One screw holds down the rear of a glider's wing and is undone at every battery change, on grass, with a hand key. Taking its seat as zero, the seat lies in a recess 14.5 mm across and 2 mm below the outer skin, in a nylon boss with a 7.4 mm hole that ends 10.2 mm down; a self-locking M6 × 1 nut starts at 11 mm and is 7 mm deep, with 17 mm free below it. The screw pulls with about 40 N in the hardest turn, stands in a 50 m/s airflow and may get damp; the team needs six a year.

With 40 N on an M6 thread, strength is no issue: the thinnest section, a 4.6 mm neck, sees 2.4 MPa. What counts is the soft nylon under the head, rust and the airflow.

Stainless 303 turns well and doesn't rust in damp grass. The head is 13 mm across, so it bears on 90 mm² of nylon at under 0.5 MPa and still drops into the 14.5 mm recess. It is 2.6 mm high and domed, so only its crown stands above the skin.

The shank is 20 mm long. With 18 mm it would end level with the bottom of the nut: such a nut locks at its far end, and there the screw would have only its 0.7 mm chamfer, so it might work loose in flight. The further 2 mm bring the chamfer and 1.3 mm of full thread out below the nut, and leave 15 mm free under the screw. The thread begins 10.6 mm down, just above the nut. Between head and thread there is a collar 7 mm across, which passes the 7.4 mm hole. The drive is a 3 mm hexagon socket, 2.5 mm deep, broached after turning.

CAD program (CadQuery, mm):

```python
"""Wing screw."""

import math

import cadquery as cq

SCREW_HEAD_D, SCREW_HEAD_H, SCREW_LENGTH, SCREW_D, SCREW_COLLAR_D, SCREW_NECK_D = 13, 2.6, 20, 6, 7, 4.6  # its end stands 2 mm below the nut
SCREW_COLLAR, SCREW_THREAD_TOP, SCREW_KEY, SCREW_SOCKET = (-7, -8), -10.6, 3, 2.5
SCREW_CROWN = (2.5, 0.9, 10)  # flat radius, rim height, dome radius

head, shank, neck, collar = SCREW_HEAD_D / 2, SCREW_D / 2, SCREW_NECK_D / 2, SCREW_COLLAR_D / 2
flat, rim, dome = SCREW_CROWN
screw = (
    cq.Workplane("XZ")
    .polyline([
        (flat, SCREW_HEAD_H), (0, SCREW_HEAD_H), (0, -SCREW_LENGTH), (shank - 0.7, -SCREW_LENGTH), (shank, 0.7 - SCREW_LENGTH),
        (shank, SCREW_THREAD_TOP), (neck, SCREW_THREAD_TOP),
        (neck, SCREW_COLLAR[1]), (collar, SCREW_COLLAR[1]), (collar, SCREW_COLLAR[0]), (shank, SCREW_COLLAR[0]), (shank, 0),
        (head, 0), (head, rim),
    ])
    .radiusArc((flat, SCREW_HEAD_H), -dome)
    .close()
    .revolve(360, (0, 0, 0), (0, 1, 0))
)
top = cq.Workplane("XY", origin=(0, 0, SCREW_HEAD_H))
socket = top.polygon(6, SCREW_KEY / math.cos(math.pi / 6)).extrude(-SCREW_SOCKET)
screw = screw.cut(socket)
# pilot, with room for the broach's chips
pilot = cq.Workplane("XY", origin=(0, 0, SCREW_HEAD_H)).circle(SCREW_KEY / 2).extrude(-(SCREW_SOCKET + 0.4))
screw = screw.cut(pilot)

result = screw
```
